In a toy that carries drinks, this piece is the floor on which a 66 mm can of up to 700 g stands, and it must keep 10 ml of spilt drink off the electronics below. Heights count from the tops of four posts in the lower shell, at x ±33.8, y -21 and x ±31, y 31.8 (mm from the middle, y rearward). A 2.2 mm lug of the upper shell lies on each front post. Screws of 2.2 mm come up through the posts and end 8.6 mm above them; they must hold both shells to this piece.

Gearboxes and electronics reach up to 8.7 mm. The bay's front lining ends at 13.3 mm, with its back at y -32.3, and a cable passes at y -35.2. The lining goes in after this piece, from the rear, with its foot as low as 11.6 mm. The shells' inner walls stand 38.8 mm to each side in the front half and 39.2 in the rear, with the rear wall at y 38.7. The make is 60,000 a year.

A leak-tight floor cannot have screw holes through it, so the screws end in blind bosses underneath. I mould it in black ABS as a shallow pan, 1.8 mm thick. Its top is 11.4 mm above the posts and its underside 9.6 mm, which clears the gearboxes by 0.9 mm.

The front bosses are 7.4 mm long and sit on the upper shell's lugs; the rear ones are 9.6 mm and sit on the posts. The screws bite 6.4 and 8.6 mm, and their holes stop 0.4 mm short of the pan's underside. Tightening them clamps both shells.

A lip, 3.2 mm high, runs all round; it is 1.2 mm thick, and 1.9 mm along the sides of the rear half. Over about 5,000 mm² a flat pan would hold some 16 ml when empty, but only about 5 ml round a standing can, half of the 10 ml needed. So the can stands on five ribs, 2 mm high, 1.2 mm wide and 60 mm long, at x 0, ±12 and ±24. They run front to rear, and I ask the lining's designer for a notch in its foot over each, 2.2 mm wide and high: the foot slides in only 0.2 mm above the pan, and would strike them. Drink runs under the can too: 5,000 mm² x 2 mm and 1,580 mm² x 1.2 mm make 11.9 ml, less 0.7 ml for the ribs, so about 11 ml. In front it passes between lining and cable and rises 1.3 mm above the lining's foot, so most of what runs down the lining drips into the pan. The front half is a little narrower, to fit between the upper shell's walls.

CAD program (CadQuery, mm):

```python
"""Bay floor. A shallow pan. Its lip passes in front of the lining's foot, so most of what runs down the lining drips into it.

z counts from the ground; the tops of the posts lie at SHELF_Z, 35.6."""

import math
import cadquery as cq

WALL = 1.8
DRAFT, LEAST_DRAFT = 0.7, 0.55
SEAM = 0.15  # gap between two covers
BOSS_D = 4.8  # for 2.2 mm tapping screws
PILOT_D = 1.75
WELL_FLOOR = 1.4
BODY_SCREW = 10
TIP_ROOM = 0.6
SHELF_Z = 35.6
SHELF_TOP = 37.8
UNDERSIDE = 3
RIM_Z = 52
BAND_Z = 22
BAND_H = 2.3
TOWER_Z = BAND_Z + BAND_H
BASE_ROWS = [(UNDERSIDE, 39.5, -38.8, 39.9), (BAND_Z, 39.8, -39.1, 40.2), (TOWER_Z, 40.1, -39.2, 40.25), (29, 40.85, -39.3, 40.32), (RIM_Z, 41.15, -39.6, 40.6)]
BASE_BOW, BASE_CORNER = 5, 11.5
BAY_FLOOR_Z, BAY_FLOOR_FRONT, BAY_LIP_H, BAY_LIP_T = 47, -34.6, 3.2, 1.2  # the lip runs all round; the pan holds 11 ml of spilt drink round and under a can
CAN_RIB_X, CAN_RIB_Y, CAN_RIB_W, CAN_RIB_H = (-24, -12, 0, 12, 24), (-27, 33), 1.2, 2  # the can stands on them; the lining's foot needs a notch over each
FRONT_POST, REAR_POST = (33.8, -21), (31, 31.8)


def level(z):
    return cq.Workplane("XY", origin=(0, 0, z))


def both(x, *rest):
    return [(-x, *rest), (x, *rest)]


def rounds(z, places, d, height, draft):
    """Bosses or holes of diameter d at z. Draft narrows them upward."""
    far = d / 2 - height * math.tan(math.radians(draft))
    cone = cq.Solid.makeCone(d / 2, far, height)
    return level(z).pushPoints(places).eachpoint(cone.moved, True)


def lead_in(z, places, d, size=0.3):
    """A chamfer at the mouth of holes."""
    return rounds(z, places, d + 2 * size, size + 0.1, 45)


def screw_bosses(body, places, top, root, grip):
    """Feature: bosses from root to top, with pilot holes for a screw that enters by grip."""
    return (
        body.union(rounds(top, places, BOSS_D - 0.4, root - top, -DRAFT))
        .cut(rounds(top, places, PILOT_D, grip + TIP_ROOM, LEAST_DRAFT))
        .cut(lead_in(top, places, PILOT_D))
    )


def base_plan(half, front, back, inset=0):
    """A level section of the base: bowed in front, with round corners."""
    x, corner = half - inset, front + inset + BASE_BOW * ((half - inset) / half) ** 2
    return (
        cq.Sketch()
        .arc((-x, corner), (0, front + inset), (x, corner))
        .segment((x, back - inset))
        .segment((-x, back - inset))
        .close()
        .assemble()
        .vertices()
        .fillet(BASE_CORNER - inset)
        .reset()
    )


SEAM_LINE = [(-0.02, BAND_Z), (1.6, RIM_Z + 1)]  # where the base's rear wall meets the tower; it leans 3 degrees for the mould

underside, gap = BAY_FLOOR_Z - WALL, WALL + SEAM
half, front, back = BASE_ROWS[-1][1] - 0.1, BAY_FLOOR_FRONT - gap, BASE_ROWS[-1][3] - 0.1
narrow = half - 0.7  # between the tower's cheeks

rear = (
    level(underside)
    .placeSketch(base_plan(half, front, back, gap))
    .extrude(WALL + BAY_LIP_H, taper=DRAFT)
    .intersect(
        cq.Workplane("XY")
        .box(100, 60, 20, centered=(True, False, True))
        .translate((0, SEAM_LINE[1][0], BAY_FLOOR_Z))
    )
)
pan = (
    level(underside)
    .placeSketch(base_plan(narrow, front, back - 0.2, gap))
    .extrude(WALL + BAY_LIP_H, taper=DRAFT)
)
hollow = (
    level(BAY_FLOOR_Z + BAY_LIP_H)
    .placeSketch(base_plan(narrow, front, back, gap + BAY_LIP_T))
    .extrude(-BAY_LIP_H, taper=DRAFT)
)
ribs = (
    level(BAY_FLOOR_Z)
    .pushPoints([(x, sum(CAN_RIB_Y) / 2) for x in CAN_RIB_X])
    .rect(CAN_RIB_W, CAN_RIB_Y[1] - CAN_RIB_Y[0])
    .extrude(CAN_RIB_H, taper=DRAFT)
)
floor = rear.union(pan).cut(hollow).union(ribs)
for post, seat in ((FRONT_POST, SHELF_TOP), (REAR_POST, SHELF_Z)):
    floor = screw_bosses(floor, both(*post), seat, underside, SHELF_Z - WELL_FLOOR + BODY_SCREW - seat)

result = floor
```
